Tools bolt to this last moving piece of a welding robot. Datum: the output face of the wrist reducer, z toward the tool.

- Reducer: output 44 across, eight M4 threads on a 35 circle from 22.5°, and a hole for a 4 mm clocking pin at x −17.5. Its fixed case, 61 across, ends at z −3.
- Tool face at z 15, to ISO 9409-1-40-4-M6: spigot 50, bore 25 H7, four M6 on a 40 circle at 45°, 6 H7 pin hole at x 20.
- The clocking pin must be pressed into this piece, since the reducer cannot take a press force.
- A 3 mm gauge key sets zero. It enters from the −x side to a radius of 26, between z 2 and 8.
- Peak loads: 96 N m bending, 44 N m twist.
- Tools are changed often, amid spatter.
- Yearly need: 400.

Two bolt circles, 35 and 40 mm, share a piece only 15 mm thick. That crowding sets most of the details.

The M4 heads sink 6 mm into counterbores of 7.4 mm. That leaves 1 mm of steel to the M6 threads and to the pin hole, and 1.3 mm to the bore. Bending pulls 4 × 96 / (8 × 0.035) = 1.4 kN on the worst M4, and twist puts 44 / (8 × 0.0175) = 314 N across each.

Threads that see many tool changes want steel, so it is turned from C45 and blackened. The M6 threads are 9 mm deep.

A rim 58 across reaches down to z −2. It centres on the 44 mm output and ends 1 mm short of the fixed case. Above z 8 the piece steps in to the 50 mm spigot. The hole for the clocking pin goes right through, so the pin can be pressed in on the bench. A 3 mm slot in the rim takes the gauge key.

The part in build123d (millimetres):

```python
"""Tool flange."""

import math
from dataclasses import dataclass
from build123d import *

WRIST = 105
X, Y, Z, ORIGIN = Vector(1, 0, 0), Vector(0, 1, 0), Vector(0, 0, 1), Vector(0, 0, 0)
LEAD_IN = 0.6
PITCH = {3: 0.5, 4: 0.7, 5: 0.8, 6: 1, 8: 1.25, 10: 1.5, 12: 1.75, 16: 2}
TAP_DRILL = {3: 2.5, 4: 3.3, 5: 4.2, 6: 5, 8: 6.8, 10: 8.5, 12: 10.2, 16: 14}
CLEARANCE = {3: 3.4, 4: 4.5, 5: 5.5, 6: 6.6, 8: 9, 10: 11, 12: 13.5, 16: 17.5}
COUNTERBORE = {4: 8, 5: 10, 6: 11, 8: 15, 10: 18, 12: 20, 16: 26}
DRILL_POINT = 0.3  # length of a 118 degree point, in diameters
SMALL_PIN = (4, 10)


def polar(radius, degrees):
    return radius * math.cos(math.radians(degrees)), radius * math.sin(math.radians(degrees))


def facing(point, way):
    """A plane through the point; its x is the frame's x, or y where it faces along x."""
    way = Vector(way).normalized()
    return Plane(Vector(point), X - way * way.X if abs(way.X) < 0.99 else Y - way * way.Y, way)


def ring(centre, way, pcd, count, start=0):
    plane = facing(centre, way)
    return [plane.from_local_coords(polar(pcd / 2, start + 360 * k / count)) for k in range(count)]


def outline(circles, inset=0, plane=Plane.XY):
    """The face inside a band laid anticlockwise round circles (x, y, r); a negative r is a hollow, 0 a corner."""
    circles = [(x, y, r - inset) for x, y, r in circles]
    if len(circles) == 1:
        return Face(Wire.make_circle(circles[0][2], plane.shift_origin(plane.from_local_coords(circles[0][:2]))))
    spot = lambda c, heading: plane.from_local_coords((c[0] + c[2] * math.sin(heading), c[1] - c[2] * math.cos(heading)))
    pairs = list(zip(circles, circles[1:] + circles[:1]))
    headings = [math.atan2(b[1] - a[1], b[0] - a[0]) + math.asin((a[2] - b[2]) / math.dist(a[:2], b[:2])) for a, b in pairs]
    edges = []
    for (a, b), before, after in zip(pairs, headings[-1:] + headings, headings):
        if a[2]:
            sweep = (after - before) % math.tau if a[2] > 0 else -((before - after) % math.tau)
            edges.append(Edge.make_three_point_arc(spot(a, before), spot(a, before + sweep / 2), spot(a, after)))
        edges.append(Edge.make_line(spot(a, after), spot(b, after)))
    return Face(Wire(edges))


def corners(points):
    """The circles for a polygon whose points are (x, y) or (x, y, corner radius), in either order."""
    if sum(a[0] * b[1] - a[1] * b[0] for a, b in zip(points, points[1:] + points[:1])) < 0:
        points = points[::-1]
    circles = []
    for before, here, after in zip(points[-1:] + points, points, points[1:] + points[:1]):
        point, radius = Vector(*here[:2]), here[2] if len(here) > 2 else 0
        back, on = (Vector(*before[:2]) - point).normalized(), (Vector(*after[:2]) - point).normalized()
        centre = point + (back + on) * (radius / abs(on.cross(back).Z)) if radius else point
        circles.append((centre.X, centre.Y, math.copysign(radius, on.cross(back).Z)))
    return circles


def revolved(profile, at=ORIGIN, way=Z):
    """A round body from its half section: points (radius, height) or (radius, height, corner radius)."""
    plane = facing(at, way)
    section = outline(corners(profile), plane=Plane(plane.origin, plane.x_dir, -plane.y_dir))
    return Solid.revolve(section, 360, Axis(plane.origin, plane.z_dir))


def stepped(steps):
    """The corners of a turned contour from its steps (diameter, from, to)."""
    points = [(d / 2, z) for d, start, end in steps for z in (start, end)]
    return [p for k, p in enumerate(points) if k == 0 or p != points[k - 1]]


def half_section(outside, inside=(), chamfer=LEAD_IN):
    """Outside contour, then the bore backward, with a chamfer on every outside corner."""
    bore = stepped(inside) if inside else [(0, outside[0][1]), (0, outside[-1][2])]
    points, section = stepped(outside) + bore[::-1], []
    for before, here, after in zip(points[-1:] + points, points, points[1:] + points[:1]):
        back, on = Vector(*before) - Vector(*here), Vector(*after) - Vector(*here)
        if here[0] and chamfer and on.cross(back).Z > 0 and min(back.length, on.length) > 2.4 * chamfer:
            section += [tuple(Vector(*here) + leg.normalized() * chamfer)[:2] for leg in (back, on)]
        else:
            section.append(here)
    return section


def turned(outside, inside=(), chamfer=LEAD_IN):
    return revolved(half_section(outside, inside, chamfer))


@dataclass
class Holes:
    """Like holes in one face. kind: tapped, plain, reamed or seat (a flat-bottomed bore); out points away from the metal."""
    kind: str
    points: list
    out: Vector
    d: float
    depth: float
    through: bool = False
    screw: int = 0
    sunk: float = 0
    chamfer: float = 0
    above: float = 0  # cast metal that may stand over the face
    onward: float = 0  # the drill goes on this far behind the thread, as a grease way
    spot: float = 0  # the counterbore's diameter, where it differs from the table's

    @property
    def drill(self):
        return TAP_DRILL[self.d] if self.kind == "tapped" else self.d - (0.2 if self.d < 13 else 0.5) if self.kind == "reamed" else self.d

    @property
    def drill_depth(self):
        return self.depth + (self.onward or (0 if self.through else 3 * PITCH[self.d] if self.kind == "tapped" else 1.5 if self.kind == "reamed" else 0))

    @property
    def counterbore(self):
        return self.spot or COUNTERBORE[self.screw]

    def cutters(self):
        r, mouth = self.d / 2, self.counterbore / 2 if self.sunk else self.d / 2 + self.chamfer
        wall = [(mouth, self.above), (mouth, -self.sunk), (r, -self.sunk - self.chamfer), (r, -self.depth)]
        if self.through or self.kind == "seat":
            floor = [(0, -self.depth)]
        else:
            floor = [(self.drill / 2, -self.depth), (self.drill / 2, -self.drill_depth), (0, -self.drill_depth - DRILL_POINT * self.drill)]
        profile = list(dict.fromkeys([(0, self.above), *wall, *floor]))
        return [revolved(profile, point, self.out) for point in self.points]

    def threads(self):
        return [{"male": False, "d": self.d, "pitch": PITCH[self.d], "from": p, "to": p - self.out * self.depth} for p in self.points]


def tapped(points, out, size, depth, through=False, above=0, onward=0, chamfer=0):
    return Holes("tapped", points, out, size, depth, through, size, chamfer=chamfer, above=above, onward=onward)


def clearance(points, out, size, depth, sunk=0, above=0, spot=0):
    return Holes("plain", points, out, CLEARANCE[size], depth, True, size, sunk, above=above, spot=spot)


def reamed(points, out, d, depth, through=False):
    return Holes("reamed", points, out, d, depth, through)


def pin_hole(centre, out, spot, pin, through=0):
    """For the diamond pin (diameter, length) that clocks a link on its reducer; spot is its place beside the centre."""
    return reamed([Vector(centre) + spot], out, pin[0], through or pin[1] / 2 + 0.5, bool(through))


@dataclass
class Notch:
    """A zero notch, which runs from its round end along way and out at a rim. A gauge key enters both notches of an axis only at its zero"""
    end: Vector
    out: Vector
    way: Vector
    long: float
    deep: float = 5
    wide: float = 6

    def cutters(self):
        with BuildPart() as slot:
            with BuildSketch(Plane(self.end + self.way * self.long / 2 + self.out, self.way, self.out)):
                SlotCenterToCenter(self.long, self.wide)
            extrude(amount=-self.deep - 1)
        return [slot.part]


def cut(*features):
    """Takes holes and seats out of the part being built."""
    for feature in features:
        add(feature.cutters(), mode=Mode.SUBTRACT)


FLANGE_FACE = -90
FLANGE_OUTPUT = 44


def turned_piece(steps, *holes, chamfer=LEAD_IN):
    with BuildPart() as piece:
        add(turned(*steps, chamfer))
        cut(*holes)
    return piece.part


FLANGE_HIGH, TOOL_PCD, TOOL_SPIGOT, TOOL_BORE, FLANGE_OUTPUT_PCD = WRIST + FLANGE_FACE, 40, 50, 25, 35
TOOL_FLANGE = [(58, -2, 8), (TOOL_SPIGOT, 8, FLANGE_HIGH)], [(FLANGE_OUTPUT, -2, 0), (TOOL_BORE, 0, FLANGE_HIGH)]
TOOL_FLANGE_SCREWS = clearance(ring(Z * FLANGE_HIGH, Z, FLANGE_OUTPUT_PCD, 8, 22.5), Z, 4, FLANGE_HIGH, sunk=6, spot=7.4)
FLANGE_PIN = -X * FLANGE_OUTPUT_PCD / 2
TOOL_FLANGE_HOLES = [TOOL_FLANGE_SCREWS, pin_hole(Z * FLANGE_HIGH, Z, FLANGE_PIN, SMALL_PIN, through=FLANGE_HIGH),
                     tapped(ring(Z * FLANGE_HIGH, Z, TOOL_PCD, 4, 45), Z, 6, 9), reamed(ring(Z * FLANGE_HIGH, Z, TOOL_PCD, 1), Z, 6, 7)]
FLANGE_NOTCH = Notch(Vector(-27.5, 0, 8), Z, -X, 5, 6, 3)

result = turned_piece(TOOL_FLANGE, *TOOL_FLANGE_HOLES, FLANGE_NOTCH, chamfer=0.5)
```
